Behind the propeller of a small airboat, a frame must hold a welded steel mesh of 13 mm pitch and 0.9 mm wire across the air duct. Seen from the propeller's axis, the duct is a half circle of 184 mm inner radius with straight walls below it. A push-on trim covers the last 6 mm of its aft edge. M4 clearance holes lie 22 mm in from that edge: on each wall 135 and 15 mm below the axis, and on the arch 55° above horizontal on both sides. A fixed deck lip, whose top is 169 mm below the axis, stands 10 mm in from the duct's edge. It ends 28 mm short of each wall, so that the deck drains. The rudder's trailing edge reaches to 12 mm from the same edge. The mesh must stay at least 120 mm from the blades, which begin 135 mm in. People lean on it, and it lives in mud and spray. Make 200 a year.

Steel mesh calls for a steel frame, because the two can then be spot welded. The rim is 1 mm DC01, laser cut and folded, and is zinc plated and powder coated after welding.

The rim is 10 mm wide. The mesh stops 2 mm short of its edge, which leaves 8 mm for the welds. It sits 6 mm inside the duct, just past the trim, so the blades stay about 129 mm from the mesh. Its front face clears the rudder by 5 mm.

These distances hold for a mesh at rest, but people lean on it. The openings of a 13 mm mesh are 12.1 mm wide, and need the 120 mm even then. To hold 100 N at the middle within the 9 mm to spare, the wires would pull each side of the rim inward with almost 500 N, and a strip of 10 x 1 mm gives way under that. So the mesh's designer is asked for 12.7 mm pitch with the same 0.9 mm wire: its openings are 11.8 mm wide, and up to 12 mm ISO 13857 asks for only 80 mm. That leaves 49 mm for the bow, and the pull on each side falls to 500 x 9 / 49, or about 90 N. The rim's weakest side is its foot, which is held only at its ends; it bears about 115 N (8 x 5 N m / 0.345 m, for steel that yields at 200 MPa). Under a hand the mesh can still come nearer to the blades than the brief's 120 mm, so the lead engineer is asked to accept 80 mm for these smaller openings. The guard isn't made until the mesh is changed and the 80 mm accepted. In the middle, a bow of more than 6 mm also presses the mesh on the rudder's trailing edge, and can jam the rudder while someone leans; that risk remains. The model below shows only the rim with its tabs, and no mesh.

Six tabs, 18 mm wide and 26 mm long, fold forward along the duct's wall, clear of the rudder. Each has a 5.4 mm hole for a pressed-in M4 nut, so the guard is screwed on from outside the duct. Between the tabs the rim stays 6.5 mm clear of the wall and needn't match the rolled arch exactly. Its foot ends 173 mm below the axis, so the deck lip overlaps it by 4 mm and closes the gap there, except for a drain about 20 mm high at each end of the lip. The drains lie more than 120 mm from the blades.

The part in OpenSCAD (millimetres):

```openscad
/*
Outlet guard. The origin lies on the propeller's axis, in the rim's aft face, 6 mm in from the duct's aft edge; y points forward and z up.
OUTLET_Z, PROP_Z and TAB_Z are heights above the hull's bottom.
*/

$fn = 96;

LIGHT = 1;
CLINCH_HOLE = 5.4;
DECK_W = 368;
PROP_Z = 270;
SHROUD_R = DECK_W / 2;
GUARD_GAP = 6.5;
OUTLET_T = LIGHT;
OUTLET_RIM = 10;
OUTLET_TAB_W = 18;
OUTLET_Z = 97;
TAB_L = 26;
TAB_HOLE = 16;
TAB_ANGLE = 55;
TAB_Z = [135, 255];
SIDES = [-1, 1];  // port, starboard

foot = OUTLET_Z;
t = OUTLET_T;
rim_w = OUTLET_RIM;
tab_w = OUTLET_TAB_W;
eps = 1;

// Points on an arc from angle a to angle b, in n steps.
function arc(centre, r, a, b, n) =
    [for (i = [0:n]) centre + r * [cos(a + (b - a) * i / n), sin(a + (b - a) * i / n)]];

// Section of a square flange. The corner of the outer faces is at the origin; x points toward it along the sheet, y along the flange; run: more flat before it.
module flange(t, leg, run = 0) {
    bend = [-2 * t, 2 * t];
    polygon(concat(
        [[-3 * t - run, 0]],
        arc(bend, 2 * t, 270, 360, 24),
        [[0, leg], [-t, leg]],
        arc(bend, t, 360, 270, 24),
        [[-3 * t - run, t]]
    ));
}

// Round top and straight sides, about the propeller's axis, down to the height foot.
module arch(r, foot) {
    polygon(concat(
        [[-r, foot - PROP_Z], [r, foot - PROP_Z]],
        arc([0, 0], r, 0, 180, 180)
    ));
}

// A guard's outline down to the height foot, drawn in all round.
module guard_field(foot, inset) {
    arch(SHROUD_R - GUARD_GAP - inset, foot + inset);
}

// A tab with its clinch hole; x points outward to the shroud.
module tab() {
    difference() {
        linear_extrude(tab_w, center = true)
            flange(t, TAB_L, rim_w / 2);
        translate([-t - eps, TAB_HOLE, 0])
            rotate([0, 90, 0])
                cylinder(d = CLINCH_HOLE, h = t + 2 * eps);
    }
}

// The tabs where they lie in the shroud, about the propeller's axis.
module guard_tabs() {
    for (s = SIDES)
        mirror([s < 0 ? 1 : 0, 0, 0]) {
            for (z = TAB_Z)
                translate([SHROUD_R, 0, z - PROP_Z])
                    tab();
            rotate([0, -TAB_ANGLE, 0])
                translate([sqrt(pow(SHROUD_R, 2) - pow(tab_w / 2, 2)), 0, 0])
                    tab();
        }
}

module rim() {
    translate([0, t, 0])
        rotate([90, 0, 0])
            linear_extrude(t)
                difference() {
                    guard_field(foot, 0);
                    guard_field(foot, rim_w);
                }
}

union() {
    rim();
    guard_tabs();
}
```
